Our pool robot runs on two endless tracks over tiles, liner and concrete, and up the walls. There is no room or money for a tensioner, so the track must keep itself tight.

It runs round two wheels whose axles are 316.3 mm apart. The front one drives: 40 grooves on a 65.1 mm land radius. The rear one has 23 grooves on 36.7 mm. The grooves are 3.8 mm deep, about 7 mm wide at the top and at least 4.8 at the bottom. Measured from the robot's middle, a guard ring stands at 161 mm, the grooves end at 192.5 and the plain outer land at 199. Nothing may stick out past 200. The pull is 40 N rated and 82 N at the motor's current limit. Chlorinated water up to 32 °C. That's 40,000 tracks a year.

Without a tensioner, the stretch has to come from the material, so the track is moulded endless in TPU, 3% shorter than its fitted 966 mm: a share of 0.97 in the program. It must be a polyether grade, of 85 Shore A: the polyester kind breaks down in warm water. The band is 37 × 3.5 mm; with a modulus of about 20 MPa each run pulls with some 80 N. Together that is more than the 82 N peak, so on a new track the slack run doesn't hang loose. But TPU that is kept stretched loses a third or so of its pull in time. That leaves some 53 N a run, and 106 N together is still more than the peak.

A track only 2% shorter would pull with some 50 N a run when new and 33 N when old. 67 N together is enough for the rated 40 N, but not for the peak: at the current limit an old track's slack run would be some 3 mm too long, and sag. It wouldn't jump: to lift 3.5 mm out of the grooves, half round the front wheel, it would need 11 mm. Still, it has to keep itself tight, hence the 3%.

Inside are 92 teeth at 10.5 mm pitch, 3.5 mm high and tapered, with ample play in the grooves. They stop at 192 mm. Beyond them the band runs on the wheel's plain land, whose shoulder meets the tooth ends and keeps the track from creeping outboard. The guard ring, 1 mm inboard of the band, stops it the other way.

Band and ribs end at 199 mm, and not right at the limit of 200. The track can creep 0.5 mm before its teeth meet the shoulder, and the wheel has 0.3 mm of end play: a band that ended at 200 would then stick out to 200.8. This one reaches 199.8.

Outside are 46 cross ribs, 3 mm high, one to every second tooth. They bite at edges and let sand escape between them. Their outboard ends are bevelled.

The model, in build123d:

```python
"""Track. As it lies stretched on the wheels; with share, so much shorter and thicker: 0.97 gives it as moulded.

The front axle is the z axis, and x runs to the rear axle. z = 0 is the inboard edge, 162 mm from the robot's middle; z runs outboard.
"""

import math
from build123d import *

def polar(r, degrees, at=(0, 0)):
    return at[0] + r * math.cos(math.radians(degrees)), at[1] + r * math.sin(math.radians(degrees))


def mirrored(half):
    """A whole outline from its right half."""
    return [*half, *((-p[0], *p[1:]) for p in reversed(half) if p[0])]


DRAFT = 0.6  # degrees, where a draft is asked for; the track has none
TRACK_IN, TRACK_OUT = 162, 199  # creep and end play carry it 0.8 further out, and 200 is the limit
TRACK_PITCH, TRACK_TEETH = 10.5, 92
BELT, CLEAT, TOOTH = 3.5, 3.0, 3.5  # the band, the ribs on it, the teeth in it
TOOTH_END = 192  # the teeth stop short of the outer edge
FRONT_TEETH, REAR_TEETH = 40, 23
FRONT_R, REAR_R = (n * TRACK_PITCH / math.tau for n in (FRONT_TEETH, REAR_TEETH))  # at the middle of the band
WHEELBASE = 315
FRONT = (0, FRONT_R + BELT / 2 + CLEAT)  # axles in the robot, as (distance to the rear, height over the floor)
REAR = (WHEELBASE, REAR_R + BELT / 2 + CLEAT)
AXLE_SPAN, AXLE_FALL = math.dist(FRONT, REAR), math.degrees(math.atan2(REAR[1] - FRONT[1], WHEELBASE))


def slope(degrees=DRAFT):
    return math.tan(math.radians(degrees))


def outline(corners, z=0, grow=0):
    """A closed wire round corners (x, y, radius), moved outward by grow."""
    spots = [Vector(c[0], c[1], z) for c in corners]
    hand = math.copysign(1, sum(a.cross(b).Z for a, b in zip(spots, spots[1:] + spots[:1])))
    bends = []
    for k, corner in enumerate(corners):
        u, v = (spots[k] - spots[k - 1]).normalized(), (spots[(k + 1) % len(spots)] - spots[k]).normalized()
        tip = spots[k] + Vector(u.Y + v.Y, -u.X - v.X) * (hand * grow / (1 + u.dot(v)))
        turn = math.atan2(u.cross(v).Z, u.dot(v))
        if len(corner) > 2 and corner[2]:
            r = max(corner[2] + grow * hand * math.copysign(1, turn), 0.3)
            reach = r * math.tan(abs(turn) / 2)
            bends.append((tip - u * reach, tip + (v - u).normalized() * r * (1 / math.cos(turn / 2) - 1), tip + v * reach))
        else:
            bends.append((tip,))
    edges = []
    for bend, following in zip(bends, bends[1:] + bends[:1]):
        edges += [Edge.make_three_point_arc(*bend)] if len(bend) == 3 else []
        edges.append(Edge.make_line(bend[-1], following[0]))
    return Wire(edges)


def prism(corners, z0, z1, grow=0, draft=0):
    """The outline at z0, carried to z1; it narrows on the way by the draft."""
    if not draft:
        return Solid.extrude(Face(outline(corners, z0, grow)), (0, 0, z1 - z0))
    return Solid.make_loft([outline(corners, z0, grow), outline(corners, z1, grow - abs(z1 - z0) * slope(draft))], ruled=True)


def across(corners, x0, x1, grow=0, draft=0):
    """The same for an outline of (y, z), carried along x."""
    return prism(corners, x0, x1, grow, draft).moved(Location(Plane.YZ))


def round_both(front, rear, span=AXLE_SPAN):
    """The face that wraps a circle about each axle; x runs from the front axle to the rear one."""
    lean, far = math.degrees(math.acos((front - rear) / span)), (span, 0)
    a, b, c, d = polar(front, lean), polar(front, -lean), polar(rear, -lean, far), polar(rear, lean, far)
    return Face(Wire([Edge.make_three_point_arc(a, (-front, 0), b), Edge.make_line(b, c), Edge.make_three_point_arc(c, (span + rear, 0), d),
                      Edge.make_line(d, a)]))


def along_track(s, share=1):
    """The place on the middle of the band, s from its front end either way round; its y points out of the loop. share: as for the track."""
    way, wrap = math.copysign(1, s), math.radians(90 - AXLE_FALL) * FRONT_R
    s = abs(s)
    if s < wrap + WHEELBASE:
        turn = 180 - way * math.degrees(min(s, wrap) / FRONT_R)
        return Pos(*polar(FRONT_R * share, turn)) * Rot(0, 0, turn - 90) * Pos(way * max(s - wrap, 0) * share, 0)
    turn = way * math.degrees((TRACK_TEETH * TRACK_PITCH / 2 - s) / REAR_R)
    return Pos(*polar(REAR_R * share, turn, (AXLE_SPAN * share, 0))) * Rot(0, 0, turn - 90)


share = 1

# It is moulded to the wheels' outline and not round
half, first, width = BELT / 2 / share, -TRACK_TEETH // 2, TRACK_OUT - TRACK_IN
cleat = prism(mirrored([(2.6, half - 0.5), (1.6, half + CLEAT, 0.8)]), 0, width)
cleat &= across([(0, 0), (half + CLEAT + 1, 0), (half + CLEAT + 1, width - 3.6), (half + 0.6, width), (0, width)], -4, 4)  # bevelled outboard
tooth = prism(mirrored([(2.45, 0.5 - half), (1.4, -half - TOOTH)]), 0, TOOTH_END - TRACK_IN)
outside, inside = (round_both(FRONT_R * share + t, REAR_R * share + t, AXLE_SPAN * share) for t in (half, -half))
with BuildPart() as track:
    extrude(outside - inside, width, dir=(0, 0, 1))
    add([cleat.moved(along_track(k * TRACK_PITCH, share)) for k in range(first, -first, 2)]
        + [tooth.moved(along_track(k * TRACK_PITCH, share)) for k in range(first, -first)])

result = track.part
```
